- A grip for one hand on two-handed hedge shears; each pair has two, so 40,000 a year.
- Measured from the lever's shoulder along the handle's axis:
  - 0 to 23 mm: a steel ferrule, 26 mm inside, with a 1.5 mm bottom and 2 mm inner corner radius. It is dented inward by 0.6 mm at 9.5 mm.
  - 0 to 72 mm: the lever's steel root, 14 × 9 mm with R2 corners, which must not turn or rock in the grip. It tapers to a weld at 84 mm.
  - 84 mm onward: an 8 mm rod to the butt.
  - 255 mm: a flat 31 mm cap, pulled toward the lever by a nut on the rod.
- Loads: 250 N sideways at 200 mm; 500 N pull.
- Held for an hour at a time by bare hands, in cold and rain.

Bare hands in the cold call for wood, and ash with its grain along the axis takes the bending. It is turned, then varnished against rain.

The rod needs a hole right through, too long for one drill to run true. So a 9 mm bore from the front meets a 13 mm bore from the butt at 106 mm; each is under 12 diameters deep.

A mortise of 13.8 × 8.8 mm is driven 0.2 mm tight onto the root and keys the grip. It ends at 92 mm, which leaves room for the weld. At 250 N the root presses on the wood with about 6 MPa at its end and 5 MPa at the mouth.

The 26.2 mm spigot is a press fit in the ferrule, with a groove for the dents. The grip swells to 37 mm, narrows to a 26.5 mm waist where the hand sits, and flares to 36 mm so that the hand doesn't slip off. Four ring grooves lie behind the ferrule.

The model, in CadQuery:

```python
"""Handle."""

from math import hypot, radians, sqrt, tan
import cadquery as cq

ROOT_W = 14
ROOT_T = 9
ROOT_R = 2
FERRULE_D = 29
FERRULE_L = 23
FERRULE_WALL = 1.5
DENT_AT = 9.5
DENT_R = 1.5
DENT_DEPTH = 0.6
GRIP_FROM, BUTT_AT, BUTT_CHAMFER = FERRULE_L + 0.5, 255, 3
GRIP = [(GRIP_FROM, 32), (82, 37), (145, 31.5), (200, 26.5), (BUTT_AT - BUTT_CHAMFER, 36)]  # place, diameter
RINGS, RING_PITCH, RING_D, RING_DEPTH = 4, 6.5, 3, 0.9
SPIGOT_D, SPIGOT_R = FERRULE_D - 2 * FERRULE_WALL + 0.2, 2.5  # press fit
DRIVE_FIT, MORTISE_L = 0.2, 92  # the mortise is driven onto the root, and has room for the weld
PILOT_D, PILOT_L, BORE_D = 9, 106, 13  # bored from the spigot and from the butt
CAP_D = 31
MORTISE = (ROOT_W - DRIVE_FIT, ROOT_T - DRIVE_FIT, ROOT_R - DRIVE_FIT / 2)
DENT_CENTRE = FERRULE_D / 2 + DENT_R - DENT_DEPTH


def grip_line():
    """The handle's swell, waist and flare: three arcs in (radius, place)."""
    points = [(d / 2, z) for z, d in GRIP]
    line = cq.Workplane("XY").moveTo(*points[0]).threePointArc(*points[1:3])
    for point in points[3:]:
        line = line.tangentArcPoint(point, relative=False)
    return line


def ring_centres():
    """(radius, place) of the round that cuts each ring groove."""
    places = [GRIP_FROM + RING_PITCH * (k + 1) for k in range(RINGS)]
    # centre and radius of the swell's arc, from its three points
    (x0, z0), (x1, z1), (x2, z2) = [(d / 2, z) for z, d in GRIP[:3]]
    ax, az, bx, bz = x1 - x0, z1 - z0, x2 - x0, z2 - z0
    a2, b2, det = ax**2 + az**2, bx**2 + bz**2, 2 * (ax * bz - az * bx)
    dx, dz = (bz * a2 - az * b2) / det, (ax * b2 - bx * a2) / det
    swell_r = hypot(dx, dz)
    return [(x0 + dx + sqrt(swell_r**2 - (z - z0 - dz) ** 2) - RING_DEPTH + RING_D / 2, z) for z in places]


drill_point = (BORE_D - PILOT_D) / 2 / tan(radians(59))
outline = (
    grip_line()
    .lineTo(CAP_D / 2, BUTT_AT)
    .lineTo(BORE_D / 2, BUTT_AT)
    .lineTo(BORE_D / 2, PILOT_L)
    .lineTo(PILOT_D / 2, PILOT_L - drill_point)
    .lineTo(PILOT_D / 2, FERRULE_WALL)
    .lineTo(SPIGOT_D / 2 - SPIGOT_R, FERRULE_WALL)
    .tangentArcPoint((SPIGOT_D / 2, FERRULE_WALL + SPIGOT_R), relative=False)
    .lineTo(SPIGOT_D / 2, GRIP_FROM)
    .close()
)
section = (
    cq.Sketch()
    .face(outline.val())
    .push(ring_centres())
    .circle(RING_D / 2, mode="s")
    .reset()
    .push([(DENT_CENTRE, DENT_AT)])  # groove for the ferrule's dents
    .circle(DENT_R + FERRULE_WALL, mode="s")
    .reset()
)
body = cq.Workplane("XZ").placeSketch(section).revolve(360, (0, 0), (0, 1))

mortise_w, mortise_t, mortise_r = MORTISE
mortise = (
    cq.Workplane("XY")
    .box(mortise_w, mortise_t, MORTISE_L, centered=(True, True, False))
    .edges("|Z")
    .fillet(mortise_r)
)

result = body.cut(mortise)
```
